Each large joint of a robot arm has a plastic cover over its electronics, and the seam must keep out dust and splashes, even after the cover has been off for service. The seam's lower face is the rim of a metal barrel, 118 mm outside and 107.6 inside, cut off 13.5° out of square; the cover's edge, 120.6 mm outside and 3.3 mm thick, stops 1 mm above that rim all the way round, and its three small screws can't press hard. The joint may stand at any angle, also upside down, and 150 joints are built a year.

Light screws and a plastic edge call for something very soft, so I choose foam and not solid rubber. At 1.5 mm thick it is squeezed to the 1 mm gap, by a third, which closes it without bending the cover. The foam must have closed cells: open ones, squeezed by only a third, soak up water and let it through.

A slanted cut through a round barrel is an ellipse: 118 mm becomes 118/cos 13.5° = 121.4 mm the long way. The ring follows that outside. Inside it measures 108.6 × 111.7 mm, so it stays 0.5 mm back from the bore and can't hang over the electronics. That leaves a band at least 4.7 mm wide, while the cover's edge bears on its outer 2 mm.

The foam comes self-adhesive. It stays on the rim when the cover comes off, whichever way the joint stands. A laser cuts the ring straight from the sheet, with no knife to make.

CAD program (CadQuery, mm):

```python
"""Large gasket."""

import math
import cadquery as cq

GASKET_T = 1.5

# outside
r = 59
slant = 13.5
# reducer
gear_r = 53.5

chamber_r = gear_r + 0.3


def make_gasket():
    """Foam ring on the slanted rim; the cap squeezes it by a third."""
    stretch = 1 / math.cos(math.radians(slant))
    bore_r = chamber_r + 0.5
    return (
        cq.Workplane("XY")
        .ellipse(r, r * stretch)
        .ellipse(bore_r, bore_r * stretch)
        .extrude(GASKET_T)
    )


result = make_gasket()
```
